- Forms the outer wall of the seal recess under a hydraulic fitting, and carries the fitting's clamp force into the port.
- Datum: the port's flat face, 24 mm across.
- The fitting's hexagon bears on the part at 3.0 mm above the datum.
- The fitting has a round seat, 19.01 mm (+0.026/0 after plating), from 1.2 to 3.0 mm. The corner where it meets the hexagon is not relieved.
- The space below the seat holds a rubber ring, 18.9 mm outside and 1.5 mm high when free. The recess is 19 mm in diameter by standard.
- Clamp force is up to 24 kN; the oil behind the seal reaches 630 bar.
- The part must not drop off before the fitting is installed.
- Outdoor use. 50,000 a year.

Staying on without a fastener calls for a press fit. The bore is 19 mm, 0/−0.026 after plating, which is 0.010 to 0.062 mm tight on the seat. The tight end stretches the ring to nearly 210,000 × 0.062/19 = 685 MPa. That rules out free-cutting steel, so it is 42CrMo4 at about 30 HRC, good for some 750 MPa, zinc plated. The oil behind the seal adds to the stress, so the tightest rings need a burst test.

It is turned, bored and parted from tube. Both end faces are machined, since one meets the port and the other the hexagon.

The outside is 21.8 mm, inside the port's flat face. A 0.25 mm chamfer at the top of the bore clears the corner of the seat. It leaves 74.6 mm² under the hexagon, so 24 kN bears with 322 MPa. The height of 3 mm fills the space between port and hexagon exactly.

The part in CadQuery (millimetres):

```python
"""Collar."""

import cadquery as cq

STUD_L = 12
RECESS_D = 19
COLLAR_D = 21.8  # the lathe cuts no face groove, so the collar round the recess is a ring pressed up to the hexagon
COLLAR_CHAMFER = 0.25
BODY_HEX_Z = 15
COLLAR_H = BODY_HEX_Z - STUD_L

collar = (
    cq.Workplane("XY")
    .circle(COLLAR_D / 2)
    .extrude(COLLAR_H)
    .faces(">Z")
    .workplane()
    .cskHole(RECESS_D, RECESS_D + 2 * COLLAR_CHAMFER, 90)
)

result = collar
```
